Job: hold the upright hinge pin of a toy drummer's left arm to the inside of its flank, a 0.2 mm steel sheet.

Datum is the shoulder point on the flank's inner face. The pin is 1.5 mm thick. Its axis stands 4.2 mm ahead of the datum and 2.64 mm inside. The arm's yoke turns with the pin; its two ears have inner faces 4.15 mm above and below the datum.

Outside, the arm hides the flank within 7 mm of the shoulder. It comes as near as 1.2 mm at 4.8 mm behind the shoulder, and nearer beyond. Nothing of the fixing may show.

The arm swings 12.6° twice a second. Spring and cam press the pin outward with 1 N, and a hand pulling the arm can make that 15 N. The flank may be slotted where you need it. Indoor use. 50,000 a year.

Every large load pushes the pin outward, so the bracket should sit behind the flank and lean on it. It is one piece of 0.5 mm DC01, stamped, bent and zinc plated.

A web about 10 mm long spreads the 15 N over the thin sheet. Two lugs are bent inward from it and carry the pin in 1.6 mm holes. Their outer faces are 8.1 mm apart, which leaves 0.1 mm to each ear of the yoke. Each lug ends in a round eye of 1.8 mm radius.

Two tabs, 3 mm wide, pass through slots in the flank ahead of and behind the shoulder and are folded back toward it. They stay within 7 mm of the shoulder and stand 1 mm proud, so the arm hides and clears them. With their 0.3 mm bend radius they lie about 0.5 mm off the sheet; the spring keeps the web seated.

The part in FreeCAD (millimetres):

```python
"""Hinge bracket. Tabbed to the inside of the left flank, which is Z = 0; its two lugs stand between the yoke's ears."""

import FreeCAD as App
import Part
from FreeCAD import Vector
from math import sqrt

TIN = 0.2
TORSO_W = 38.5
SHAFT_D = 1.5
PLAY = 0.1
SHOULDER = (4, 42.5)
LEFT_ARM_X = 21.8
LEFT_SPLAY = 6
HINGE, HINGE_T, HINGE_R, HINGE_EYE_R = Vector(-3.6, 0, -5.8), 0.5, 0.3, 1.8
YOKE_H = 9.3
BRACKET_REAR, BRACKET_TAB_W = 4, 3


def outward(x, at):
    """The place of a shell on the left flank: its Y is up and its Z points away from the middle."""
    return App.Placement(Vector(x, *at), App.Rotation(Vector(1, 1, 1), 120))


LEFT_ARM_AT = outward(LEFT_ARM_X, SHOULDER) * App.Placement(Vector(), App.Rotation(Vector(0, 1, 0), LEFT_SPLAY))
HINGE_AT = LEFT_ARM_AT.multVec(HINGE)


def tab(rim, way, inward, t, width, fold, r):
    """A tab that leaves the outer edge of a rim along way and is then folded toward inward."""
    rim, way, inward = Vector(*rim), Vector(*way), Vector(*inward)
    across = way.cross(inward)

    def at(x, y):
        return rim + way * x + inward * y - across * (width / 2)

    outer = r + t
    end = outer + fold
    s = sqrt(0.5)
    section = Part.Wire([
        Part.Arc(at(0, 0), at(outer * s, outer - outer * s), at(outer, outer)).toShape(),
        Part.LineSegment(at(outer, outer), at(outer, end)).toShape(),
        Part.LineSegment(at(outer, end), at(r, end)).toShape(),
        Part.LineSegment(at(r, end), at(r, outer)).toShape(),
        Part.Arc(at(r, outer), at(r * s, outer - r * s), at(0, t)).toShape(),
        Part.LineSegment(at(0, t), at(0, 0)).toShape(),
    ])
    return Part.Face(section).extrude(across * width)


def bracket_ends():
    """The front and rear edge of the hinge bracket's web, from the shoulder."""
    return HINGE_AT.y - SHOULDER[0] - HINGE_EYE_R, BRACKET_REAR


bend, half, (front, rear) = HINGE_R + HINGE_T, YOKE_H / 2 - HINGE_T - PLAY, bracket_ends()
eye = (front + HINGE_EYE_R, HINGE_AT.x + TIN - TORSO_W / 2)

w = half - bend
web = Part.makePolygon([
    Vector(front, -w, 0),
    Vector(rear - 1, -w, 0),
    Vector(rear, -w + 1, 0),
    Vector(rear, w - 1, 0),
    Vector(rear - 1, w, 0),
    Vector(front, w, 0),
    Vector(front, -w, 0),
])
bracket = Part.Face(web).extrude(Vector(0, 0, -HINGE_T))

parts = []
for side, end in ((-1, front), (1, rear)):
    parts.append(tab((eye[0], side * w, 0), (0, side, 0), (0, 0, -1), HINGE_T, 2 * HINGE_EYE_R, -eye[1] - bend, HINGE_R))

    # the round end of the lug
    y = side * (half - HINGE_T)
    a = Vector(eye[0] - HINGE_EYE_R, y, eye[1])
    b = Vector(eye[0] + HINGE_EYE_R, y, eye[1])
    low = Vector(eye[0], y, eye[1] - HINGE_EYE_R)
    lug = Part.Wire([Part.Arc(a, low, b).toShape(), Part.LineSegment(b, a).toShape()])
    parts.append(Part.Face(lug).extrude(Vector(0, side * HINGE_T, 0)))

    parts.append(tab((end, 0, -HINGE_T), (side, 0, 0), (0, 0, 1), HINGE_T, BRACKET_TAB_W, 0.1, HINGE_R))
    parts.append(tab((end + side * bend, 0, HINGE_R + 0.1), (0, 0, 1), (-side, 0, 0), HINGE_T, BRACKET_TAB_W, 1, HINGE_R))

bracket = bracket.multiFuse(parts)
shaft = Part.makeCylinder((SHAFT_D + PLAY) / 2, 2 * half + 2, Vector(eye[0], -half - 1, eye[1]), Vector(0, 1, 0))

result = bracket.cut(shaft).removeSplitter()
Part.show(result)
```
